A handling robot's forearm joins the roll drive at the elbow to the wrist, while a turning 24 mm drive tube passes along its axis. With x measured forward from the rear joint, it seats on a 170 mm flange with a 114 mm spigot 4 mm high and twelve M8 threads on a 148 mm circle; at x = 564 it takes the wrist's 126 mm collar, with a 74 mm spigot 4 mm long and twelve M6 threads on a 108 mm circle, in threes 15° apart about the diagonals, and 2 mm O-rings of 109 and 69 mm bore seal under the spigots' ends. Users' brackets need two M6 threads 32 mm apart at x = 93 and at 430, 66 mm above the axis; bending peaks at 2,260 N m at the rear, coolant washes the outside, weight loads the elbow motor, and 1,500 are needed yearly.

Weight out here costs elbow torque, so I use A356, sand-cast lying on one core, with both ends machined. The body is a tube about 124 mm across with a 9 mm wall.

Near the front the M6 heads sit on a 108 mm circle and need room behind the flange, so the tube draws in to an 88 mm waist with a 68 mm bore. Four ribs, 22 mm wide, carry the load past the waist between the groups of screws. Even the full 2,260 N m there, with the ribs ignored, gives 52 MPa, and the real moment is smaller.

The core narrows again to 62 mm at the front face. That leaves the 69 mm O-ring a complete floor if the core shifts.

The rear flange is 26 mm thick and the front one 24, with screw faces cut from behind. The two bracket pads stand on top and are milled flat at 66 mm; a chill in the mould keeps the metal under their threads sound.

The part in CadQuery (millimetres):

```python
"""Forearm, with x forward along its axis and z up. The rear joint's face lies at x = 292 here, so the brief's x is 292 less."""

import math
import cadquery as cq

DRAFT = 1
STOCK = 3
LEAD_IN = 0.5
EDGE_BREAK = 0.5  # on cut edges that a hand meets
SEAL_DEPTH, CORD = 0.78, 2  # the share of an O-ring's cord that its groove leaves; the usual cord
DRILL_POINT = 140
NOSE = 4
TUBE_ROOT, TUBE_END = 292, 856
TUBE_PILOT, COLLAR_PILOT = 114, 74
TUBE_GRIP, COLLAR_GRIP = 26, 24
TUBE_PROFILE = [(TUBE_ROOT, 85 - EDGE_BREAK, 0), (TUBE_ROOT + EDGE_BREAK, 85, 0), (317, 85, 0), (321, 81, 2), (322, 62, 2), (745, 60, 40), (790, 44, 40),
                (828, 44, 2), (829, 59, 2), (833, 63, 0), (TUBE_END - EDGE_BREAK, 63, 0), (TUBE_END, 63 - EDGE_BREAK, 0)]  # x, radius, blend
TUBE_ROOM = [(260, 53, 0), (742, 51, 30), (787, 34, 30), (830, 34, 10), (842, 31, 10), (890, 31, 0)]  # narrows to leave the collar's O-ring a whole floor
TUBE_RIB, TUBE_RIB_X, TUBE_RIB_TOP = (840 - 705, 22, 8), (705 + 840) / 2, 58  # length, width, corner radius
TUBE_RIB_FOOT = ((9, 36), (-1, 49))  # each rib spreads into the waist: by, at radius
TUBE_PADS, TUBE_PAD, TUBE_PAD_FOOT, TUBE_PAD_TOP = (385, 722), (24, 52, 9), 45, 66


def drafted(height):
    """How far a cast wall leans in over a height."""
    return abs(height) * math.tan(math.radians(DRAFT))


def turned(rows):
    """A solid of revolution about x through rows (x, radius, blend)."""
    points = [cq.Vector(x, r, 0) for x, r, _ in rows]
    outline = cq.Workplane("XY").moveTo(points[0].x, 0).lineTo(points[0].x, points[0].y)
    for before, corner, after, (_, _, blend) in zip(points, points[1:], points[2:], rows[1:]):
        if blend:
            u, v = (before - corner).normalized(), (after - corner).normalized()
            half = u.getAngle(v) / 2
            run = blend / math.tan(half)
            start, end = corner + u * run, corner + v * run
            middle = corner + (u + v).normalized() * (blend / math.sin(half) - blend)
            outline = outline.lineTo(start.x, start.y).threePointArc((middle.x, middle.y), (end.x, end.y))
        else:
            outline = outline.lineTo(corner.x, corner.y)
    return outline.lineTo(points[-1].x, points[-1].y).lineTo(points[-1].x, 0).close().revolve(360, (0, 0, 0), (1, 0, 0))


def flared(size, *levels):
    """A block with rounded corners, its outline grown by so much at each height."""
    length, width, radius = size
    sections = [
        cq.Sketch().rect(length + 2 * by, width + 2 * by).vertices().fillet(radius + by).moved(cq.Location(cq.Vector(0, 0, height)))
        for by, height in levels
    ]
    return cq.Workplane("XY").placeSketch(*sections).loft(ruled=True)


# Tube, turned so that its seam stays clear of the pads and ribs
body = turned(TUBE_PROFILE).rotate((0, 0, 0), (1, 0, 0), 45)

# Equipment pads, with a fillet round the foot of each
pad_height = TUBE_PAD_TOP + STOCK
pad = flared(TUBE_PAD, (0, TUBE_PAD_FOOT), (-drafted(pad_height - TUBE_PAD_FOOT), pad_height))
for x in TUBE_PADS:
    body = body.union(pad.translate((x, 0, 0)))
body = body.edges(cq.selectors.BoxSelector((365, -30, 50), (740, 30, 66), boundingbox=True)).fillet(4)

# Ribs along the waist
rib_foot = flared(TUBE_RIB, *TUBE_RIB_FOOT).translate((TUBE_RIB_X, 0, 0))
rib = (
    flared(TUBE_RIB, (0, 30), (-drafted(TUBE_RIB_TOP - 30), TUBE_RIB_TOP))
    .faces(">Z").edges().fillet(4)
    .translate((TUBE_RIB_X, 0, 0))
)
for angle in range(0, 360, 90):
    body = body.union(rib_foot.rotate((0, 0, 0), (1, 0, 0), angle))
for angle in range(0, 360, 90):
    body = body.union(rib.rotate((0, 0, 0), (1, 0, 0), angle))

body = body.cut(turned(TUBE_ROOM))

# Root pilot, screws and screw face
pilot_depth = NOSE + CORD * SEAL_DEPTH
r = TUBE_PILOT / 2
body = body.cut(turned([(TUBE_ROOT, r + LEAD_IN, 0), (TUBE_ROOT + LEAD_IN, r, 0), (TUBE_ROOT + pilot_depth, r, 0)]))
body = body.cut(
    cq.Workplane("YZ", origin=(TUBE_ROOT, 0, 0)).polarArray(148 / 2, 15, 360, 12).circle(9 / 2).extrude(TUBE_GRIP + 1)
)
body = body.cut(
    cq.Workplane("YZ", origin=(TUBE_ROOT + TUBE_GRIP, 0, 0)).circle(130 / 2 + 63).circle(130 / 2).extrude(6)
)

# Collar pilot, screws and screw faces
r = COLLAR_PILOT / 2
body = body.cut(turned([(TUBE_END - pilot_depth, r, 0), (TUBE_END - LEAD_IN, r, 0), (TUBE_END, r + LEAD_IN, 0)]))
collar_angles = [math.radians(45 + 90 * k + step) for k in range(4) for step in (-15, 0, 15)]
body = body.cut(
    cq.Workplane("YZ", origin=(TUBE_END, 0, 0))
    .pushPoints([(54 * math.cos(a), 54 * math.sin(a)) for a in collar_angles])
    .circle(6.6 / 2).extrude(-(COLLAR_GRIP + 1))
)
body = body.cut(
    cq.Workplane("YZ", origin=(TUBE_END - COLLAR_GRIP, 0, 0))
    .polarArray((93 + 63) / 2, 45, 360, 4)
    .slot2D(63 + 20, 63, 90).extrude(-6)
)

# Equipment pads milled to height, with their edges broken
lean = -drafted(TUBE_PAD_TOP - TUBE_PAD_FOOT)
edge_foot = TUBE_PAD_TOP - 2 * EDGE_BREAK
kept = flared(TUBE_PAD, (lean + EDGE_BREAK, edge_foot), (lean - EDGE_BREAK, TUBE_PAD_TOP))
milled = flared(TUBE_PAD, (2, edge_foot), (2, TUBE_PAD_TOP + STOCK + 1)).cut(kept)
for x in TUBE_PADS:
    body = body.cut(milled.translate((x, 0, 0)))

# Equipment threads, M6: 9 deep in a drilled hole 11 deep
point = 2.5 / math.tan(math.radians(DRILL_POINT / 2))
thread = (
    cq.Workplane("XZ")
    .polyline([(0, -11 - point), (2.5, -11), (2.5, -9), (3, -9), (3, 0), (0, 0)]).close()
    .revolve(360, (0, 0, 0), (0, 1, 0))
)
for x in TUBE_PADS:
    for y in (-16, 16):
        body = body.cut(thread.translate((x, y, TUBE_PAD_TOP)))

result = body
```
